- Central block of a hydraulic power unit for lift tables: joins motor, pump and tank, and links pump, valves and hose.
- Datum: shaft axis; z = 0 at the tank flange, positive into the tank; y up.
- Tank: neck bore 120, four M6 at (±54, ±54).
- Pump: face z = 14, pilot 32 x 8, M8 at (11, −25) and (−33, 25), outlet 7 at (−11, −27).
- Motor adapter: face z = −38, bore 56, M6 at (±62, ±58).
- Coupling: 36 across, turns up to z = 3 in a dry room; shaft seal leakage must show outside.
- Foot: seat y = −81, M10 at x = ±41.
- Check, relief and lowering cartridges: 3/4-16 UNF, nose 12.64; pump oil enters the first two there. Throttle M10 x 1; return pipe M12 x 1 at (37.5, −27).
- Two G3/8 ports on top.
- Mineral oil at 20 MPa; 2,000 a year.

The block has to hold 20 MPa and centre three neighbours on one axis. At 2,000 a year a gravity die pays for itself against milling from solid. Pressure die casting would trap gas that blisters in the T6 treatment this pressure needs. The A356 casting is heat treated, machined and then impregnated against pores. It has 2° of draft outside, 3° in its pockets and 1.5 mm of stock on the tank and motor faces.

Valves, ports and cross galleries share the middle plane of the 38 mm thickness, so straight drillings meet. One 7 mm drilling feeds both the check and relief noses.

The 38 mm coupling chamber leaves 1 mm round the coupling. The nearest oil passage is 6.8 wide and 26 above the axis: 26 − 3.4 − 19 = 3.6 mm of wall. A slot leads seal leakage down and out.

The tank spigot is 119.4 across. Its groove, 114.4 at the bottom, squeezes a 3.53 mm O-ring to 2.8 in the neck, or 21%.

CAD program (FreeCAD, mm):

```python
"""Manifold."""

import math
import FreeCAD as App
import Part
from FreeCAD import Vector

# threads: diameter, pitch, core
M5, M6, M8, M10 = (5, 0.8, 4.2), (6, 1, 5), (8, 1.25, 6.8), (10, 1.5, 8.5)
M10F = (10, 1, 9)
M12F = (12, 1, 11)
G14, G38 = (13.157, 1.337, 11.8), (16.662, 1.337, 15)  # ISO 228 G1/4 and G3/8
UNF = (19.05, 1.588, 17.5)  # 3/4-16
CONE_RISE = 0.5 / math.tan(math.radians(30))  # of a 60 degree cone, for each mm of diameter
STOCK, DRAFT, POCKET_DRAFT, POCKET_R = 1.5, 2, 3, 2.5  # castings
BLOCK_T, BLOCK_W, BLOCK_TOP, BLOCK_FOOT = 38, 113, 68, -81
MID_Z = -BLOCK_T / 2  # plane of the valves, ports and galleries
SIDE_X, SIDE_H = 54, 84  # milled seats of the valves
PAD_W, PAD_GROOVE, PAD_GROOVE_DEEP = 103, 5, 2
EAR_X, EAR_Y, EAR_W, EAR_H, EAR_T = 62, 58, 16, 18, 20
LUG_XY, LUG_R = 54, 9
SPIGOT_D, SPIGOT_H, SPIGOT_LEAD = 119.4, 14, 2  # in a tank neck of 120
TANK_GROOVE_D, TANK_GROOVE_Z, TANK_GROOVE_W = 114.4, 5.5, 4.8  # for an O-ring of 3.53
REGISTER_D, REGISTER_H, REGISTER_PLAY = 56, 5, 0.04  # centres the adapter
CHAMBER_D, CHAMBER_END = 38, 4  # room for the coupling
WEEP_W, WEEP_DEEP, WEEP_END = 5, 2, -42  # leads what the shaft seal weeps out of that room
BLOCK_POCKETS = [(0, 43, 44, 15, 28), (0, -57, 58, 38, 28),  # x, y, width, height, depth
                 *[(s * x, y, width, height, 12) for s in (-1, 1) for x, y, width, height in ((42, -3, 17, 20), (39, 41, 22, 12), (42, -52, 17, 20))]]
KIDNEYS, KIDNEY_FLOOR = [(39, 24, -3, 112), (39, 24, 177, 33), (46, 14, 270, 30)], -2  # radius, width, start and sweep
PORT_X, PORT_THREAD, PORT_DEEP = 34, 14.5, 17.5  # G3/8: P on the near side, T on the far side
PORT_SPOT, PLUG_SPOT, SPOT_DEEP = 24.2, 21, 1  # spot faces that centre the bonded seals
STACK_HOLES = [(x, MID_Z + z) for x in (-45, -15, 15, 45) for z in (-12.5, 12.5)]  # M5, for add-on valves
GALLERY_D, GALLERY_X = 7, 37.5
CHECK_Y, LOWER_Y, THROTTLE_Y = -27, 20, 26
GALLERY_END, RETURN_DEEP = CHECK_Y + 4, SPIGOT_H - MID_Z - 4
THROTTLE_SEAT, LOWER_PASSAGE = 27, (6.8, 77.5)  # below the far side
FOOT_SCREW_Y = 41
HOLES = {"ear": (13, 16), "lug": (11, 14), "stack": (9, 11.5), "pump": (18.5, 20.5), "foot": (22, 26.5),
         "return": (16, 18), "plug": (13, THROTTLE_SEAT), "throttle": (12, 16)}  # thread, drill depth
CAVITY_SEAL_D, CAVITY_SEAL_H, CAVITY_MOUTH = 20.6, 2.9, 21.2  # the 15 degree O-ring cone of ISO 11926, its edge broken
CAVITY_THREAD, CAVITY_STEP, CAVITY_REAM, CAVITY_DEEP = 14, 18.2, 31, 32
NOSE_BORE = 12.7
NOSE_DRILL = 12.4
NOSE_MOUTH = 21
CENTRES = 22
PUMP_X = -CENTRES / 2
PILOT_BORE = 32
PILOT_LEAD = 1.5
OUTLET = (PUMP_X, CHECK_Y)
MOUNT_AT = [(PUMP_X + s * 22, -s * 25) for s in (1, -1)]
RETURN_AT = (GALLERY_X, CHECK_Y)


def corners(x, y):
    return [(i * x, j * y) for i in (-1, 1) for j in (-1, 1)]


def facing(position, direction):
    """A placement whose z axis points along the direction."""
    return App.Placement(position, App.Rotation(Vector(0, 0, 1), direction))


def on_side(side, y):
    """A seat on the manifold's near (-1) or far (+1) side; z points out."""
    return facing(Vector(side * SIDE_X, y, MID_Z), Vector(side, 0, 0))


def on_top(x, y, z):
    return facing(Vector(x, y, z), Vector(0, 1, 0))


def below(x, y, z):
    return facing(Vector(x, y, z), Vector(0, -1, 0))


def behind(x, y, z):
    return App.Placement(Vector(x, y, z), App.Rotation(Vector(1, 0, 0), 180))


def upright(x, y, z):
    return App.Placement(Vector(x, y, z), App.Rotation())


def placed(shape, *places):
    return [shape.transformed(place.toMatrix()) for place in places]


def turned(*profile):
    """The solid that a closed list of (diameter, z) gives about the z axis."""
    points = [Vector(d / 2, 0, z) for d, z in profile]
    face = Part.Face(Part.makePolygon(points + points[:1]))
    return face.revolve(Vector(0, 0, 0), Vector(0, 0, 1), 360)


def point(d):
    """Height of a 118 degree drill point."""
    return d / 2 * math.tan(math.radians(31))


def drilled(d, depth):
    return turned((0, 0), (d, 0), (d, -depth), (0, -depth - point(d)))


def tapped(thread, length, depth, flat=False):
    d, _, core = thread
    return turned((0, 0), (d, 0), (d, -length), (core, -length), (core, -depth), (0, -depth - (0 if flat else point(core))))


def spot_face(d):
    return Part.makeCylinder(d / 2, SPOT_DEEP, Vector(0, 0, -SPOT_DEEP))


def cavity():
    seal = turned((0, 0), (CAVITY_SEAL_D, 0), (UNF[0], -CAVITY_SEAL_H), (0, -CAVITY_SEAL_H))
    room = seal.multiFuse([
        turned((0, 0), (CAVITY_MOUTH, 0), (0, -CAVITY_MOUTH / 2)),
        tapped(UNF, CAVITY_THREAD, CAVITY_STEP),
        turned((0, -NOSE_MOUTH + 4 * CONE_RISE), (NOSE_BORE + 4, -NOSE_MOUTH + 4 * CONE_RISE), (NOSE_BORE, -NOSE_MOUTH),  # 30 degree lead-in
               (NOSE_BORE, -CAVITY_REAM), (0, -CAVITY_REAM)),
        drilled(NOSE_DRILL, CAVITY_DEEP)])
    return room.removeSplitter()


def rounded_wire(x, y, z, width, height, r):
    """A rectangle with round corners, centred on x, y."""
    a, b = width / 2 - r, height / 2 - r
    arcs = [Part.makeCircle(r, Vector(x + i * a, y + j * b, z), Vector(0, 0, 1), start, start + 90)
            for i, j, start in ((1, 1, 0), (-1, 1, 90), (-1, -1, 180), (1, -1, 270))]
    edges = []
    for arc, following in zip(arcs, arcs[1:] + arcs[:1]):
        edges += [arc, Part.makeLine(arc.valueAt(arc.LastParameter), following.valueAt(following.FirstParameter))]
    return Part.Wire(edges)


def kidney_wire(radius, half, start, sweep, z):
    """A slot along an arc about the z axis, half its width to each side."""
    a, b = math.radians(start), math.radians(start + sweep)

    def polar(r, angle, along=0):
        return Vector(r * math.cos(angle) - along * math.sin(angle), r * math.sin(angle) + along * math.cos(angle), z)

    outer, inner, middle = radius + half, radius - half, (a + b) / 2
    return Part.Wire([
        Part.Arc(polar(outer, a), polar(outer, middle), polar(outer, b)).toShape(),
        Part.Arc(polar(outer, b), polar(radius, b, half), polar(inner, b)).toShape(),
        Part.Arc(polar(inner, b), polar(inner, middle), polar(inner, a)).toShape(),
        Part.Arc(polar(inner, a), polar(radius, a, -half), polar(outer, a)).toShape()])


def drafted_block(x, y, z, width, height, r, length, draft=DRAFT):
    inset = length * math.tan(math.radians(draft))
    return Part.makeLoft([rounded_wire(x, y, z, width, height, r),
                          rounded_wire(x, y, z + length, width - 2 * inset, height - 2 * inset, r - inset)], True, True)


def drafted_disc(x, y, z, r, length):
    """Runs up, or down if the length is negative."""
    height = abs(length)
    return Part.makeCone(r, r - height * math.tan(math.radians(DRAFT)), height, Vector(x, y, z), Vector(0, 0, length / height))


def round_floor(core, floor):
    return core.makeFillet(POCKET_R, [e for e in core.Edges if abs(e.CenterOfMass.z - floor) < 0.01])


def manifold_casting():
    """As it leaves the die, parted at the motor face, with stock on all that is machined."""
    back = -BLOCK_T - STOCK
    foot = BLOCK_FOOT - STOCK - 1
    thick = BLOCK_T + 2 * STOCK
    body = drafted_block(0, (foot + LUG_XY) / 2, back, BLOCK_W, LUG_XY - foot, 4, thick)
    # port pad
    parts = [drafted_block(0, 0, back, PAD_W, 2 * (BLOCK_TOP + STOCK + 1), 3, thick)]
    # lugs for the tank
    parts += [drafted_disc(x, y, back, LUG_R, thick) for x, y in corners(LUG_XY, LUG_XY)]
    # ears for the adapter
    parts += [drafted_block(x, y, back, EAR_W, EAR_H, 4, EAR_T + STOCK) for x, y in corners(EAR_X, EAR_Y)]
    # tank spigot; it runs down to the parting, so that the die needs no slides
    parts.append(drafted_disc(0, 0, back, SPIGOT_D / 2 + 2 * STOCK, thick + SPIGOT_H))
    parts.append(drafted_disc(0, 0, back, REGISTER_D / 2 + STOCK, -REGISTER_H))
    casting = body.multiFuse(parts).removeSplitter()

    casting = casting.cut(drafted_disc(0, 0, back - REGISTER_H, CHAMBER_D / 2 - 1, REGISTER_H + BLOCK_T + CHAMBER_END))
    for x, y, width, height, depth in BLOCK_POCKETS:
        core = drafted_block(x, y, back, width, height, 5, depth, POCKET_DRAFT)
        casting = casting.cut(round_floor(core, back + depth))
    # the spigot is cored out between its bosses
    top = SPIGOT_H + STOCK
    inset = (top - KIDNEY_FLOOR) * math.tan(math.radians(POCKET_DRAFT))
    for radius, width, start, angle in KIDNEYS:
        core = Part.makeLoft([kidney_wire(radius, width / 2, start, angle, top),
                              kidney_wire(radius, width / 2 - inset, start, angle, KIDNEY_FLOOR)], True, True)
        casting = casting.cut(round_floor(core, KIDNEY_FLOOR))
    return casting


# faces, tank spigot with its groove, and the adapter's register
groove, register, tip = TANK_GROOVE_Z + TANK_GROOVE_W, REGISTER_D - REGISTER_PLAY, -BLOCK_T - REGISTER_H
block = manifold_casting().common(
    turned((0, tip), (register - 1, tip), (register, tip + 0.5), (register, -BLOCK_T), (220, -BLOCK_T), (220, 0), (SPIGOT_D, 0),
           (SPIGOT_D, TANK_GROOVE_Z), (TANK_GROOVE_D, TANK_GROOVE_Z), (TANK_GROOVE_D, groove), (SPIGOT_D, groove),
           (SPIGOT_D, SPIGOT_H - SPIGOT_LEAD), (SPIGOT_D - SPIGOT_LEAD / CONE_RISE, SPIGOT_H), (0, SPIGOT_H)))
cuts = [Part.makeBox(2 * BLOCK_W, 10, 2 * BLOCK_T, Vector(-BLOCK_W, y, MID_Z - BLOCK_T)) for y in (BLOCK_TOP, BLOCK_FOOT - 10)]
cuts += [Part.makeBox(10, SIDE_H, BLOCK_T, Vector(x, -SIDE_H / 2, -BLOCK_T)) for x in (-SIDE_X - 10, SIDE_X)]
cuts.append(Part.makeBox(PAD_GROOVE, PAD_GROOVE_DEEP, BLOCK_T, Vector(-PAD_GROOVE / 2, BLOCK_TOP - PAD_GROOVE_DEEP, -BLOCK_T)))
# coupling chamber and the pump's pilot bore
cuts.append(turned((0, tip), (CHAMBER_D, tip), (CHAMBER_D, CHAMBER_END), (PILOT_BORE, CHAMBER_END), (PILOT_BORE, SPIGOT_H - PILOT_LEAD),
                   (PILOT_BORE + PILOT_LEAD / CONE_RISE, SPIGOT_H), (0, SPIGOT_H)))
cuts.append(Part.makeBox(WEEP_W, -WEEP_END, REGISTER_H + WEEP_DEEP, Vector(-WEEP_W / 2, WEEP_END, tip)))
# lowering valve and check valve on the near side, relief valve on the far side
cuts += placed(cavity(), on_side(-1, LOWER_Y), on_side(-1, CHECK_Y), on_side(1, CHECK_Y))
# delivery: from the pump to the noses of check valve and relief valve
cuts += placed(drilled(GALLERY_D, SPIGOT_H - MID_Z), upright(*OUTLET, SPIGOT_H))
cuts += placed(drilled(GALLERY_D, 2 * SIDE_X - CAVITY_REAM), on_side(-1, CHECK_Y))
# ports, each with a gallery down to the valves' side ports
ports = [on_top(s * PORT_X, BLOCK_TOP, MID_Z) for s in (-1, 1)]
cuts += placed(tapped(G38, PORT_THREAD, PORT_DEEP, flat=True), *ports)
cuts += placed(spot_face(PORT_SPOT), *ports)
cuts += placed(drilled(GALLERY_D, BLOCK_TOP - GALLERY_END), *[on_top(s * GALLERY_X, BLOCK_TOP, MID_Z) for s in (-1, 1)])
# lowering: from the valve's nose through the throttle into the T gallery, and on to the return pipe
plug = on_side(1, THROTTLE_Y)
cuts += placed(tapped(G14, *HOLES["plug"], flat=True), plug)
cuts += placed(spot_face(PLUG_SPOT), plug)
cuts += placed(drilled(*LOWER_PASSAGE), plug)
cuts += placed(tapped(M10F, *HOLES["throttle"]), plug * upright(0, 0, -THROTTLE_SEAT))
cuts += placed(tapped(M12F, *HOLES["return"]), upright(*RETURN_AT, SPIGOT_H))
cuts += placed(drilled(GALLERY_D, RETURN_DEEP), upright(*RETURN_AT, SPIGOT_H))
for thread, use, places in (
        (M8, "pump", [upright(x, y, SPIGOT_H) for x, y in MOUNT_AT]),
        (M6, "lug", [upright(x, y, 0) for x, y in corners(LUG_XY, LUG_XY)]),
        (M6, "ear", [behind(x, y, -BLOCK_T) for x, y in corners(EAR_X, EAR_Y)]),
        (M5, "stack", [on_top(x, BLOCK_TOP, z) for x, z in STACK_HOLES]),
        (M10, "foot", [below(s * FOOT_SCREW_Y, BLOCK_FOOT, MID_Z) for s in (-1, 1)])):
    cuts += placed(tapped(thread, *HOLES[use]), *places)

for tool in cuts:
    block = block.cut(tool)

result = block.removeSplitter()
Part.show(result)
```
